One of the two steel halves of a pair of kitchen scissors that also crack nuts and turn bottle caps. Datum: pivot centre, y toward the tip, x toward the cutting side, inner face at z = 0.

- Its partner is the same shape turned over about y, and slides on the inner face. When closed, the edges must have passed each other up to the tip.
- A 6.9 mm pin passes through the pivot. A washer of 14 mm bears on the outer face there.
- At least 65 mm of edge; tip within 105 mm of the pivot.
- Behind the pivot, the pair grips round things of 15 to 40 mm, centred near y = -42.
- A plastic handle is moulded on behind y = -16. Its finger bar spans x = 2 to 14 from y = -60 to -105 and must not pull off.
- Fingers press with 150 N at y = -82; the pin takes up to 1,175 N.
- 40 g at most; daily dishwashing; 200,000 a year.

The edge has to stay sharp through daily dishwashing, so the steel is type 420 stainless, stamped, hardened to about 52 HRC and ground. At 2 mm thick the blade weighs roughly 32 g.

It is 24 mm wide at the pivot, which leaves 8.5 mm of steel on each side of the 7 mm hole. The pin bears on it with 1,175 / (6.9 × 2) = 85 MPa. The 57 degree bevel faces away from the partner, and the edge crosses the centre line by up to 4.5 mm, so the edges pass when closed. But a flat pair would part toward the tip and fold what it should cut. So before hardening the blade is coined 0.3 degrees toward the partner at each of y = 25, 50 and 75, which brings the free tip 0.6 mm past the inner face. It is drawn free; when the pair is closed, the partner presses it about flat.

Seven teeth on a hollow arc of 17 mm radius form half of the gripper. Two small notches ahead of them hold stalks. The front one leaves 10.6 mm of shank, where bending reaches 235 MPa, or about twice that at the notch root, well inside the hardened steel's yield.

The tang runs back to y = -100, behind all but the last 5 mm of the finger bar. Two 3.5 mm holes let the plastic lock through it.

The part in FreeCAD (millimetres):

```python
"""Plain blade."""

import FreeCAD as App
import Part
from FreeCAD import Vector
from math import cos, radians, sin, tan

TIP_Y = 88.8
BLADE_T = 2
BOW, BOW_AT = 0.3, (25, 50, 75)  # degrees toward the partner, coined at each of these y before hardening; drawn free
PIVOT_D = 7  # ground after hardening
BACK = [(-0.9, 88.2), (-3.2, 80), (-5.1, 72), (-6.6, 64), (-8.2, 52), (-9.5, 40), (-11.1, 20), (-12.1, -3)]
EDGE = [(4, 12.3), (3.2, 15.5), (3.7, 20), (4.5, 27), (4.5, 38), (4.5, 50), (3.9, 64), (2.6, 76), (0.8, 88)]
HEEL = [(9.8, 6.6), (6.3, 9.2)]
BEVEL_LINE = [(10.5, 7.8), (6.6, 9.6), *EDGE, (0.3, 91)]  # the bevel fades out along the heel
BEVEL_ANGLE, EDGE_STOCK = 57, 0.2  # the blank is that much wider than the ground edge
JAW_CENTRE, JAW_R, TOOTH_H = (-12.5, -42.3), 17, 1.4  # nut and cap gripper
TEETH, TOOTH_STEP, TOOTH_R = 7, 10, 0.6
THROAT = [(-12.3, -10.2, 11), (-0.2, -17.6, 4), (0.5, -21.4, 2), (2.6, -23.4, 1.7), (0, -26.1, 1.3), (1.7, -28.3, 1.3), (-0.4, -31.7, 1.2)]
TANG_Y = -100
TANG = [(3.5, -56.5, 5), (3.7, TANG_Y, 1.6), (7.3, TANG_Y, 1.6), (9, -56, 8), (20, -42, 6), (12.3, -23, 10)]
SHOULDER = [(11.9, 2.8, 12)]
ANCHORS, ANCHOR_D = [(11, -33), (13, -41.5)], 3.5  # holes that key the plastic handle to the tang


def jaw():
    """Roots and tips of the gripper's teeth, evenly spaced on an arc."""
    corners = []
    for i in range(2 * TEETH):
        r, a = JAW_R + TOOTH_H * (i % 2 == 0), radians((TEETH - i) * TOOTH_STEP / 2)
        corners.append((JAW_CENTRE[0] + r * cos(a), JAW_CENTRE[1] + r * sin(a), TOOTH_R))
    return corners


def spline(points):
    """Smooth edge through points in the XY plane."""
    curve = Part.BSplineCurve()
    curve.interpolate([Vector(x, y, 0) for x, y in points])
    return curve.toShape()


def rounded_corner(outline, before, corner, after, radius):
    """Draw the line up to a corner and the arc that rounds it."""
    p = Vector(*corner)
    u = (Vector(*before) - p).normalize()
    v = (Vector(*after) - p).normalize()
    half = u.getAngle(v) / 2
    start, end = p + u * (radius / tan(half)), p + v * (radius / tan(half))
    middle = p + (u + v).normalize() * (radius / sin(half) - radius)
    last = outline[-1].valueAt(outline[-1].LastParameter)
    outline.append(Part.LineSegment(last, start).toShape())
    outline.append(Part.Arc(start, middle, end).toShape())


def dip(y):
    """How far the bow brings the inner face toward the partner."""
    return tan(radians(BOW)) * sum(max(0, y - at) for at in BOW_AT)


def sheet():
    """The bowed layer of steel that the blade lies in."""
    inner = [(y, -dip(y)) for y in (TANG_Y - 1, *BOW_AT, TIP_Y + 1)]
    outer = [(y, z + BLADE_T) for y, z in reversed(inner)]
    profile = Part.makePolygon([Vector(-50, y, z) for y, z in inner + outer + inner[:1]])
    return Part.Face(profile).extrude(Vector(100, 0, 0))


def blank():
    """The stamped and coined shape of both blades."""
    corners = THROAT + jaw() + TANG + SHOULDER
    edge = HEEL + [(x + EDGE_STOCK, y) for x, y in EDGE]
    points = [BACK[-1], *[c[:2] for c in corners], edge[0]]
    outline = [spline(BACK)]
    for i, corner in enumerate(corners):
        rounded_corner(outline, *points[i:i + 3], corner[2])
    last = outline[-1].valueAt(outline[-1].LastParameter)
    outline.append(Part.LineSegment(last, Vector(*edge[0])).toShape())
    outline.append(spline(edge))
    outline.append(Part.Arc(Vector(*edge[-1]), Vector(0, TIP_Y, 0), Vector(*BACK[0])).toShape())

    body = Part.Face(Part.Wire(outline)).extrude(Vector(0, 0, 3 * BLADE_T))
    body.translate(Vector(0, 0, -BLADE_T))
    holes = [Part.makeCylinder(PIVOT_D / 2, 5 * BLADE_T, Vector(0, 0, -2 * BLADE_T))]
    for x, y in ANCHORS:
        holes.append(Part.makeCylinder(ANCHOR_D / 2, 5 * BLADE_T, Vector(x, y, -2 * BLADE_T)))
    return body.common(sheet()).cut(holes)


def make_plain_blade():
    # The bevel is on the outer face, away from the partner
    run = 1 / tan(radians(BEVEL_ANGLE))
    # Moved in at z = 0, so that the bevel meets the bowed inner face on the edge
    line = spline([(x - run * dip(y), y) for x, y in BEVEL_LINE])
    start, along = line.valueAt(line.FirstParameter), line.tangentAt(line.FirstParameter)
    across = Vector(0, 0, 1).cross(along)
    section = [(-run * BLADE_T, -BLADE_T), (run * (BLADE_T + 1), BLADE_T + 1), (-run * BLADE_T, BLADE_T + 1)]
    profile = Part.makePolygon([start + across * x + Vector(0, 0, z) for x, z in section + section[:1]])
    bevel = Part.Wire([line]).makePipeShell([profile], True, False)
    return blank().cut(bevel)


result = make_plain_blade()
Part.show(result)
```
